Three hand levers turn the shaft that feeds a drilling machine's quill; this hub joins them to the shaft and carries the friction brake that holds the quill where it is left. Measured from a fixed friction face, a ring of 40 mm inside and 66 mm outside diameter, square to the shaft, the 25 mm shaft ends at 30 mm, and the 14 mm round levers' axes meet the shaft's axis at 45 mm, 120 degrees apart and leaning 10 degrees outward, with knobs 215 mm from the axis. Three bronze plugs, 10 mm in diameter and 10 mm long, each pressed with 123 N by a spring 23.5 mm long as fitted, must drag on that face with 2 N m at a friction of 0.2; allow for 300 N on one knob, for chips and coolant, and for 40 hubs a year.

Levers, shaft and brake plugs all sit in round holes, so I turn the hub, 80 mm in diameter and 66 mm long, from C45 bar, drill it for levers and plugs, and blacken it. At 40 a year that needs no mould or die.

The 25 mm bore is blind and 30 mm deep. Beyond it the lever holes run in to 11 mm from the axis and would break into a through bore. An 8 mm cross pin takes the torque: 300 N x 0.215 m / 0.025 m = 2.6 kN on each of its two sections.

Each lever screws into M12, but its plain shank first enters a 14 mm socket about 10 mm deep. This keeps the bending, 300 N x 0.177 m = 53 N m, off the thread.

The plug holes lie on a 54 mm circle: 3 x 123 N x 0.2 x 0.027 m = 2 N m, with the plugs wholly on the friction face. Their 32.5 mm depth holds the spring and 9 mm of plug; the last millimetre bridges the gap to the face.

The part in CadQuery (millimetres):

```python
"""Feed hub. z = 0 is its end at the brake, 1 mm off the friction face, and z points away from that face.
HUB_X counts from the middle of the machine's head; only the length between its two values is used here."""

import cadquery as cq

FEED_D = 25
HUB_D = 80
HUB_X = (147, 213)
BRAKE_GAP = 1
BRAKE_CIRCLE = 54
BRAKE_PLUG_D = 10
BRAKE_PLUG_L = 10
BRAKE_SPRING = (1.6, 8, 23.5, 10)  # wire, mean diameter, fitted length, turns
LEVER_D = 14
LEVER_AT = 44
LEVER_SPLAY = 10
LEVER_DIP = 52
LEVER_SOCKET = 10  # the plain shank stands so deep in the hub, and keeps the bending off its thread
FEED_PIN_D = 8
HUB_PIN_AT = 10
HUB_BORE_L = 30
LEVER_THREAD_D = 12
LEVER_THREAD_L = 15

hub = cq.Workplane("XY").circle(HUB_D / 2).extrude(HUB_X[1] - HUB_X[0]).edges("%CIRCLE").chamfer(3)
feed_bore = cq.Workplane("XY").circle(FEED_D / 2).extrude(HUB_BORE_L)
pin_hole = cq.Workplane("YZ").center(0, HUB_PIN_AT).circle(FEED_PIN_D / 2).extrude(HUB_D / 2 + 1, both=True)
brake_holes = (
    cq.Workplane("XY")
    .polarArray(BRAKE_CIRCLE / 2, 30, 360, 3)
    .circle(BRAKE_PLUG_D / 2)
    .extrude(BRAKE_PLUG_L + BRAKE_SPRING[2] - BRAKE_GAP)
)
hub = hub.cut(feed_bore).cut(pin_hole).cut(brake_holes)

# a tapped hole below a plain socket, leaning up and out
lever_hole = (
    cq.Workplane("XY")
    .workplane(offset=HUB_D / 2 - LEVER_SOCKET - LEVER_THREAD_L - 4)
    .circle(LEVER_THREAD_D / 2)
    .extrude(LEVER_THREAD_L + 4)
    .faces(">Z")
    .workplane()
    .circle(LEVER_D / 2)
    .extrude(LEVER_SOCKET + 3.5)
    .rotate((0, 0, 0), (0, 1, 0), 90 - LEVER_SPLAY)
    .translate((0, 0, LEVER_AT))
)
for k in range(3):
    hub = hub.cut(lever_hole.rotate((0, 0, 0), (0, 0, 1), 90 + LEVER_DIP + 120 * k))

result = hub
```
